- First gear on a servomotor that rolls a robot's forearm.
- It drives a wheel at half speed. Centre distance 33.02 mm; the wheel is 10 mm wide and will be cut to suit your teeth.
- Motor shaft: 11 mm, 12 mm long from its shoulder, with a 4 mm wide key and an M4 thread in its end.
- Nothing may work loose: the motor reverses all day, up to 3.6 N m and 4,300 rpm.
- The gears run in grease in a closed room, 30 mm across round this gear.
- 400 needed a year.

Half speed at 33 mm between centres means a 22 mm pitch circle, so module times teeth must be 22. Module 2 gives eleven teeth, and their roots would leave 1.2 mm over the keyway. Module 1 gives 22 teeth and 2.45 mm there, with a 24 mm tip circle that clears the room.

At the peak the teeth push with 3.6 / 0.011 = 330 N. Over 10 mm of width that is about 100 MPa at the root, light for hardened 16MnCr5. The teeth are hobbed and case-hardened to resist wear, and the bore is ground afterwards.

I make the gear 12.5 mm long on a 12 mm shaft. The extra half millimetre lets a washer and the end screw press it against the shoulder. The key then isn't left to rattle at each reversal. The teeth run the full length, so no hub is needed.

The part in build123d (millimetres):

```python
"""J4 pinion."""

import math
from typing import NamedTuple
from build123d import *

GEAR_NIP = 0.5  # a gear stands over its shaft's end by this, so that the end screw clamps it
GROOVE = 2
LEAD_IN = 0.5
BACKLASH = 0.02  # of a module, off each gear's teeth
KEYS = {8: (2, 1.2, 1.0), 10: (3, 1.8, 1.4), 11: (4, 2.5, 1.8), 12: (4, 2.5, 1.8), 14: (5, 3.0, 2.3), 18: (6, 3.5, 2.8), 19: (6, 3.5, 2.8)}  # DIN 6885 by shaft: width, depth in shaft, in hub


class Round(NamedTuple):
    """A turned body along z. Each step is (diameter, up to z), or (diameter, up to z, diameter there) for a cone; each groove is (root diameter, z)."""

    start: float
    outside: list
    inside: list = []
    edge: float = LEAD_IN
    grooves: list = []

    @property
    def end(self):
        return self.outside[-1][1]

    def contour(self, inner=False):
        """(radius, z) from start to end, with every square outer edge chamfered."""
        steps, sign = (self.inside, -1) if inner else (self.outside, 1)
        runs = [(s[0] / 2, z, s[-1] / 2 if len(s) > 2 else s[0] / 2, s[1]) for z, s in zip([self.start, *(s[1] for s in steps)], steps)]
        points = []
        for k, (r0, z0, r1, z1) in enumerate(runs):
            drops = (sign * (r0 - runs[k - 1][2]) if k else 9, sign * (r1 - runs[k + 1][0]) if k + 1 < len(runs) else 9)
            first, last = (max(min(self.edge, drop, (z1 - z0) / 3), 0) for drop in drops)
            points += [(r0 - sign * first, z0), (r0, z0 + first), (r1, z1 - last), (r1 - sign * last, z1)]
        return [p for p, before in zip(points, [None, *points]) if not before or math.dist(p, before) > 1e-6]


class Gear(NamedTuple):
    """A spur gear's teeth, from z = start to end, with a tooth on +x."""

    module: float
    teeth: int
    start: float
    end: float

    @property
    def pitch_r(self):
        return self.module * self.teeth / 2

    @property
    def tip_d(self):
        return self.module * (self.teeth + 2)


def polar(r, degrees):
    return r * math.cos(math.radians(degrees)), r * math.sin(math.radians(degrees))


def oblong(x0, x1, y0, y1, r=0):
    return [(x0, y0, r), (x1, y0, r), (x1, y1, r), (x0, y1, r)]


def outline(corners):
    """A face in XY through corners (x, y) or (x, y, radius)."""
    face = Face(Wire.make_polygon([(c[0], c[1], 0) for c in corners]))
    for x, y, radius in (c for c in corners if len(c) > 2 and c[2]):
        face = face.fillet_2d(radius, [face.vertices().sort_by_distance((x, y, 0))[0]])
    return face if face.normal_at().Z > 0 else -face


def prism(corners, low, high, plane=Plane.XY):
    return Solid.extrude(plane.offset(low) * outline(corners), plane.z_dir * (high - low))


def revolved(profile, plane=Plane.XY):
    """A body of revolution about the plane's z, through corners (radius, z) or (radius, z, fillet)."""
    return plane * Solid.revolve(Plane.XZ * outline(profile), 360, Axis.Z)


def turned(shape, plane=Plane.XY):
    bore = shape.contour(inner=True) or [(0, shape.start), (0, shape.end)]
    solid = revolved(shape.contour() + bore[::-1], plane)
    for root, z in shape.grooves:
        solid -= revolved(oblong(root / 2, root, z - GROOVE / 2, z + GROOVE / 2), plane)
    return solid


def cut_teeth(gear):
    """Cuts the involute gaps of a spur gear, 20 degrees, from the part being built."""
    base, root, tip = gear.pitch_r * math.cos(math.radians(20)), gear.pitch_r - 1.25 * gear.module, gear.tip_d / 2 + 0.2 * gear.module
    half_gap = (math.pi / 2 + BACKLASH) * gear.module / (2 * gear.pitch_r) - involute(base / gear.pitch_r)
    foot = max(base, root + 0.2 * gear.module)
    flank = [polar(r, -math.degrees(half_gap + involute(base / r))) for r in (foot + (tip - foot) * (k / 6) ** 1.5 for k in range(7))]
    other = [(x, -y) for x, y in flank]
    x, y = polar(root, -0.85 * math.degrees(half_gap + involute(base / foot)))
    edges = [Edge.make_spline(flank), Edge.make_line(flank[-1], other[-1]), Edge.make_spline(other)]
    edges += Wire.make_polygon([other[0], (x, -y), (x, y), flank[0]], close=False).edges()
    gap = Solid.extrude(Pos(0, 0, gear.start) * Face(Wire(edges)), (0, 0, gear.end - gear.start))
    add([Rot(0, 0, (k + 0.5) * 360 / gear.teeth) * gap for k in range(gear.teeth)], mode=Mode.SUBTRACT)


def involute(cosine):
    angle = math.acos(min(cosine, 1))
    return math.tan(angle) - angle


def keyway(d, low, high):
    """The DIN 6885 way on the +x side of a hub's bore."""
    width, _, depth = KEYS[d]
    return prism(oblong(0, d / 2 + depth, -width / 2, width / 2), low, high)


J4_PINION_TEETH = Gear(1, 22, 0, 12 + GEAR_NIP)
J4_PINION = Round(0, [(J4_PINION_TEETH.tip_d, J4_PINION_TEETH.end)], [(11, J4_PINION_TEETH.end)], 0.3)
blank = J4_PINION
teeth = J4_PINION_TEETH

with BuildPart() as gear:
    add(turned(blank))
    cut_teeth(teeth)
    add(keyway(blank.inside[-1][0], blank.start, blank.end), mode=Mode.SUBTRACT)

result = gear.part
```
